On each side of a climbing robot a screw clamps three things together: the bumper strap, the shell and a removable fender. It comes out at every wheel change. Design this screw, 120 a year.

Depths are from the strap's outer face:
- Strap: 0 to 5 mm, with an 18 mm hole countersunk at 90° to 24 mm at the face.
- Shell: 5 to 8.5 mm, with a 6.6 mm hole.
- Fender: an M6 thread from 8.5 to 13.5 mm.
- The wheel turns from 16 mm on.

Nothing may stand proud of the strap, which rubs along obstacles. The strap takes knocks from any side, in rain and grit.

The strap should bear on a large diameter of the screw when it is knocked, not on an M6 thread. So the screw has a 90° cone that seats in the strap's countersink and a shank of 17.7 mm that fills its hole.

The shank ends at 4.5 mm, half a millimetre short of the shell. Tightening therefore clamps the strap and not the shank. A relief groove follows, then M6 to 13.3 mm, which uses nearly the whole thread and stays clear of the wheel. Knocks could work so short a screw loose, so the thread gets thread lock of a grade that hand tools undo, afresh at every wheel change.

The face must be flush, so there is no raised head. Two holes of 2.5 mm, 10 mm apart, take a pin spanner. A recess 0.5 mm deep surrounds them.

It is all round except the holes, so it is turned from 303 stainless, then drilled, and its face is painted like the strap. Cone, shank and thread are masked: paint would jam the thread and lift the face proud of the strap. Thread lock, paint and masking have no shape, so the model states them in its opening comment.

The model, in build123d:

```python
"""Bail boss. A flush screw for a pin spanner; z = 0 is its face. It clamps bail, shell and fender together.

The thread gets thread lock of a grade that hand tools undo, afresh at every wheel change.
The face is painted like the bail; cone, shank and thread are masked.
"""

from build123d import *

BAIL_BOSS_D = 24
BAIL_HOLE_D = 18
DOWN = (Align.CENTER, Align.CENTER, Align.MAX)


def stud(place, d, low, high):
    """A cylinder along a plane's z, from low to high."""
    return Solid.make_cylinder(d / 2, high - low, place.offset(low))


def upright(x, y, z=0.0):
    return Plane((x, y, z))


def drilled(place, d, depth):
    """A blind hole that ends in the drill's point."""
    return stud(place, d, -depth, 0) + Solid.make_cone(0, d / 2, 0.3 * d, place.offset(-depth - 0.3 * d))


def turned(points):
    """A profile of (radius, z), ready to be revolved about z."""
    return Plane.XZ * Face(Wire.make_polygon(points))


BOSS_THREAD, BOSS_SHANK, BOSS_RELIEF, BOSS_L, BOSS_RECESS = 6, 4.5, 2, 13.3, (17, 0.5)
BOSS_PINS, BOSS_DOT = (2.5, 2.5, 10), (2, 0.8)  # diameter, depth, apart
BOSS_HEAD_R, BOSS_SHANK_R, BOSS_ROOT_R = BAIL_BOSS_D / 2 - 0.3, BAIL_HOLE_D / 2 - 0.15, 2.3
BOSS_PROFILE = [(BOSS_HEAD_R, 0), (BOSS_HEAD_R, -0.3), (BOSS_SHANK_R, BOSS_SHANK_R - BOSS_HEAD_R - 0.3), (BOSS_SHANK_R, -BOSS_SHANK), (BOSS_ROOT_R, -BOSS_SHANK),
                (BOSS_ROOT_R, -BOSS_SHANK - BOSS_RELIEF), (BOSS_THREAD / 2, -BOSS_SHANK - BOSS_RELIEF), (BOSS_THREAD / 2, 0.7 - BOSS_L), (BOSS_ROOT_R, -BOSS_L)]

with BuildPart() as boss:
    revolve(turned([(0, 0), *BOSS_PROFILE, (0, -BOSS_L)]), Axis.Z)
    Cylinder(BOSS_RECESS[0] / 2, BOSS_RECESS[1], align=DOWN, mode=Mode.SUBTRACT)
    add([drilled(upright(0, s * BOSS_PINS[2] / 2), *BOSS_PINS[:2]) for s in (1, -1)], mode=Mode.SUBTRACT)
    add(drilled(Plane.XY, *BOSS_DOT), mode=Mode.SUBTRACT)

result = boss.part
```
